Crews read how much sewage a translucent 3 litre can holds from a scale on its front. Measured up from the can's base, 0.5 litre stands at 34.5 mm and each further half litre adds 32.7 mm, up to 3.0 litres. The face is flat from 18 to 205 mm, but between 30 and 180 mm it has a recess 1 mm deep and 112 mm wide, so only the lands above and below can carry anything level. A retaining bar passes 1.5 mm in front of the face, and the can may be 1 mm thicker than nominal. The scale gets wet and is wiped clean. The yearly need is 200.

White self-adhesive PET film survives wet wiping, and a laser both engraves and cuts it, so no printing is needed. The strip is 23 x 190 mm and starts 15 mm above the base. It spans the recess and bonds on the two lands, about 12 mm long below and 25 mm above. Film 0.5 mm thick bridges between them only until it is wiped: less than 0.5 N at its middle presses it down to the recess's floor. So it is pressed down there when it is fitted, and its adhesive holds it; this shifts the ticks by less than 0.1 mm. On the lands it leaves 1 mm to the bar, just enough for the thickest can.

Six ticks, 12 mm long, start 19.5 mm from the lower end and follow every 32.7 mm, which puts the first at 34.5 mm on the can and the last at 198 mm, each at its level. A start at 22 mm and a step of 32.5 mm would put the first 2.5 mm too high and the last 1.5 mm, and at the 0.5 litre tick the can would already hold 0.54 litres. The ticks are engraved 0.3 mm deep, so wiping does not remove them, and 0.2 mm of film remains beneath. But they are only 0.15 mm wide and, left bare, as white as the film, so they would hardly show. Waterproof black paint is therefore wiped into them before the strip is fitted, and the surplus is wiped off the face while it is wet. A black line of this width on white reads at arm's length, as on a steel rule, and down in its groove the paint is out of the cloth's way.

The model, in FreeCAD:

```python
"""Scale strip. y = 0 is its lower end, 15 mm above the can's base, and z = 0 its adhesive side."""

import FreeCAD as App
import Part
from FreeCAD import Vector

STRIP_W = 23
STRIP_L = 190
STRIP_T = 0.5
TICK_FIRST, TICK_STEP, TICKS, TICK_L = 19.5, 32.7, 6, 12  # 0.5 to 3.0 litres
TICK_W, TICK_D = 0.15, 0.3

strip = Part.makeBox(STRIP_W, STRIP_L, STRIP_T, Vector(-STRIP_W / 2, 0, 0))
for k in range(TICKS):
    y = TICK_FIRST + k * TICK_STEP
    corner = Vector(-TICK_L / 2, y - TICK_W / 2, STRIP_T - TICK_D)
    strip = strip.cut(Part.makeBox(TICK_L, TICK_W, TICK_D, corner))  # filled with black paint

result = strip
Part.show(result)
```
